- Pivot for a suspension arm in a tram bogie. At a second place the same pin limits the arm's travel, standing in a 60.5 hole.
- Two parallel steel plates, each 12 thick, stand 120 apart over their outer faces, with 50 mm holes in line.
- Between them lies the arm, whose rubber bushes have lined bores for a 50 mm pin and swing 1.5 degrees each way.
- The arm pulls on the pin with 25 kN standing, and half as much again over bad track.
- The pin goes in from the inboard plate, must not turn or creep out, and has to come out again for a new bush.
- Wet, gritty, salted surroundings.
- Yearly need: 480.

The bushes fix the diameter at 50, so I check it for strength. If 38 kN acted in mid-span, with 108 between the plates' middles, the moment would be 1,026 N m and the stress 85 MPa. The pin's stainless steel, 1.4462, yields at 450 MPa, five times as much.

I turn the pin from bar with a 70 mm head, which stops against the inboard plate. The first 8.5 mm under the head are turned to 50.1, a press fit in that plate, so the pin can't turn. The rest is 49.8, so it slides through the bushes and the far plate without force, and only the last few millimetres need a press. A groove for a standard 50 mm circlip sits 121 from the head, 1 mm beyond the far plate. It holds the pin if the press fit ever lets go.

I chose stainless steel because a pin of 42CrMo4 that is only blackened would rust in wet salt. Rust would wear the lining of the bushes and could jam the pin in the far plate, so that it wouldn't come out for a new bush. The plates themselves can still rust, so the far plate's hole gets waterproof grease before the pin goes in. So does the seat under the head, because stainless steel galls when it is pressed in dry. I ask the circlip's designer for a stainless one in the same size, 50 x 2: one of plain spring steel would rust all the sooner on such a pin.

The model, in CadQuery:

```python
"""Arm pin."""

import cadquery as cq


def turned(profile):
    """A round piece about z, from corners (diameter, z)."""
    return cq.Workplane("XZ").polyline([(d / 2, z) for d, z in profile]).close().revolve(360, (0, 0), (0, 1))


CIRCLIP = {20: (19, 1.2, 1.3), 50: (47, 2, 2.15)}        # DIN 471: groove, thickness, groove's width


def pin_profile(d, grip):
    """A pin with its head on z = 0, a press seat under that and, after the grip, a circlip groove to DIN 471."""
    groove, _, width = CIRCLIP[d]
    (shank, seat), head, end = (d - 0.05, d + 0.05) if d < 30 else (d - 0.2, d + 0.1), d / 4, grip + width + d / 5
    return [(0, head), (1.4 * d - 2, head), (1.4 * d, head - 1), (1.4 * d, 0), (seat, 0), (seat, -8.5), (shank, -9.5), (shank, -grip), (groove, -grip), (groove, -grip - width),
            (shank, -grip - width), (shank, 1 - end), (shank - 2, -end), (0, -end)]


def headed_pin(d, grip):
    return turned(pin_profile(d, grip))


BEAM_HALF = 60
PIN_D = 50
ARM_GRIP = 2 * BEAM_HALF + 1

result = headed_pin(PIN_D, ARM_GRIP)
```
